The last turning piece of a welding arm's hollow wrist: it joins the wrist bearing to the torch. Origin on the axis at the bearing's face, z toward the torch.

Behind it is the bearing's inner ring, 55 to 84 mm in diameter. The outer ring stands still, and its screw heads on a 105 mm circle must stay reachable. A 54.8 mm spigot stands 4 mm out of the bearing. Eight M5 screws come from behind on a 65 mm circle, the first on x, and reach z = 11.5.

The torch seats at z = 15, with a 49.9 mm register 3 mm long and four M4 screws on a 73 mm circle, the first at 22.5°. A 20 mm cable passes through.

A spirit level must find the zero angle on the −x side. Torque peaks at 64 N·m. The torch equipment weighs up to 12 kg. Twelve a year.

Weight here loads every joint of the arm, so I choose aluminium. It comes to about 0.12 kg, where steel would be near 0.35 kg. The grade is 7075-T6, because all twelve screws hold in its threads. It is turned from tube, tapped and anodised.

The ring is 82 mm in diameter and 15 mm thick. That keeps it 1 mm inside the bearing's 84 mm split, and leaves the outer screws free. The bore is 55 mm for the first 5 mm, which takes the spigot with 1 mm to spare in depth. Beyond that it is 50 mm and centres the torch.

All threads go right through. The M4 screws, at 5.7 kN each and a friction of 0.15, hold 4 × 5,700 × 0.15 × 0.0365 = 125 N·m, about twice the peak.

A flat on the rim, 2 mm deep, 6 mm high and about 25 mm long, seats the level.

The part in FreeCAD (millimetres):

```python
"""Torch flange."""

import math
import FreeCAD as App
import Part
from FreeCAD import Vector

RECESS = 4  # how far the spigot stands out of the bearing
MASTER_FLAT = (2, 6)


def ring(count, pcd, start=0.0):
    return spread([start + 360 * k / count for k in range(count)], pcd)


def spread(angles, pcd):
    return [(pcd / 2 * math.cos(math.radians(a)), pcd / 2 * math.sin(math.radians(a))) for a in angles]


RING_GEAR_BORE = 50
ROLLER_BORE, ROLLER_T, ROLLER_INNER = 55, 15, ring(8, 65)  # crossed roller bearing RU85: M5 in the inner ring
WELDER_FLANGE = 100
WRIST_RING_X = 70
TORCH_FLANGE_D = 82
TORCH_SCREWS = ring(4, 73, 22.5)


def tapped(spots, m, through):
    """Threaded holes right through, at their nominal diameter."""
    return [Part.makeCylinder(m / 2, through + 2, Vector(x, y, -1)) for x, y in spots]


def revolved(profile):
    """A solid about z from (radius, z) points."""
    points = [Vector(r, 0, z) for r, z in profile]
    face = Part.Face(Part.makePolygon(points + points[:1]))
    return face.revolve(Vector(0, 0, 0), Vector(0, 0, 1), 360)


def broken(profile, size=0.5):
    """An anticlockwise (radius, z) profile with a chamfer on each square outer corner."""
    out = []
    for before, here, after in zip(profile[-1:] + profile[:-1], profile, profile[1:] + profile[:1]):
        p = Vector(*here, 0)
        a, b = (p - Vector(*before, 0)).normalize(), (Vector(*after, 0) - p).normalize()
        if here[0] > 0 and a.cross(b).z > 0.99:
            out += [tuple(p - a * size)[:2], tuple(p + b * size)[:2]]
        else:
            out.append(here)
    return out


def master_flat(top, d):
    """On the rim of a flange, toward -x of its face."""
    return Part.makeBox(16, 50, MASTER_FLAT[1], Vector(MASTER_FLAT[0] - d / 2 - 16, -25, top - MASTER_FLAT[1]))


TORCH_FLANGE_T = WELDER_FLANGE - WRIST_RING_X - ROLLER_T
TORCH_FLANGE_PROFILE = broken([
    (ROLLER_BORE / 2, 0),
    (TORCH_FLANGE_D / 2, 0),
    (TORCH_FLANGE_D / 2, TORCH_FLANGE_T),
    (RING_GEAR_BORE / 2, TORCH_FLANGE_T),
    (RING_GEAR_BORE / 2, RECESS + 1),
    (ROLLER_BORE / 2, RECESS + 1),
])
TORCH_FLANGE_CUTS = [
    *tapped(ROLLER_INNER, 5, TORCH_FLANGE_T),
    *tapped(TORCH_SCREWS, 4, TORCH_FLANGE_T),
    master_flat(TORCH_FLANGE_T, TORCH_FLANGE_D),
]

result = revolved(TORCH_FLANGE_PROFILE).cut(TORCH_FLANGE_CUTS)
Part.show(result)
```
